The rear wheels of a shopping cart have hard plastic hubs and need a quiet, gripping tyre that can be replaced.

The hub's rim, which the tyre must fit:

- 89 mm in diameter and 30 mm wide;
- a groove 7 mm deep, 24 mm wide at the top and 14 mm at its floor, which is 75 mm in diameter; the floor's two corners are then rounded with a 4 mm radius;
- four sharp keys across the groove's floor, 1.5 mm high.

Metal guards beside the rim leave 32 mm between them. Fitted, the wheel should measure 120 to 135 mm across. It carries up to 430 N, rolls over tiles, thresholds and tarmac, and must turn on the spot without much effort. The tyre may not creep round the hub or roll off it sideways. No glue, so that worn tyres can be changed. 40,000 a year.

Without glue, the tyre has to hold by its own tension, so I choose natural rubber, which stretches far and recovers well. Its bore is moulded 4 mm smaller than the hub throughout. On the groove's floor that means 71 mm stretched to 75, or 5.6%.

The inside copies the rim: a ridge fills the 7 mm groove and stops the tyre from rolling off, and four notches take the keys and stop it from creeping. To go on, the ridge must pass over the 89 mm rim, a brief stretch of 25%.

The tyre is 30 mm wide, which leaves 1 mm to each guard. It is moulded at 125 mm and grows to about 128 when fitted. The tread is rounded with a 13 mm radius at both edges. Only about 4 mm in the middle is flat, so there is little rubber to scrub when the wheel turns on the spot.

It is pressed and cured in a mould whose halves part round the middle of the tread.

The model, in CadQuery:

```python
"""Rear tyre."""

import cadquery as cq

REAR_WHEEL = 125
TYRE_WIDTH, TYRE_HEIGHT, TREAD_R = 30, 18, 13
TYRE_STRETCH = 4  # the tyre's bore is moulded this much under the rim
GROOVE, GROOVE_FLAT, GROOVE_R, FLANGE, KEY = 7, 14, 4, 3, 1.5


def rim_form(wheel):
    """All that lies within the tyre: a grooved rim with four sharp keys across its floor."""
    r, w = wheel / 2 - TYRE_HEIGHT, TYRE_WIDTH / 2
    rim = (
        cq.Workplane("XY")
        .polyline([
            (0, -w), (r, -w), (r, FLANGE - w), (r - GROOVE, -GROOVE_FLAT / 2),
            (r - GROOVE, GROOVE_FLAT / 2), (r, w - FLANGE), (r, w), (0, w),
        ])
        .close()
        .revolve(360, (0, 0, 0), (0, 1, 0))
        .edges("%CIRCLE")
        .edges(cq.selectors.RadiusNthSelector(0))
        .fillet(GROOVE_R)
    )
    keys = (
        cq.Workplane("XZ")
        .polarArray(r - GROOVE - 1, 0, 360, 4)
        .polygon(4, 2 * (KEY + 1))
        .extrude(w - FLANGE, both=True)
    )
    return rim.union(keys)


wheel = REAR_WHEEL

tyre = (
    cq.Workplane("XZ")
    .circle(wheel / 2)
    .extrude(TYRE_WIDTH / 2, both=True)
    .edges("%CIRCLE")
    .fillet(TREAD_R)
    .cut(rim_form(wheel - TYRE_STRETCH))
)

result = tyre
```
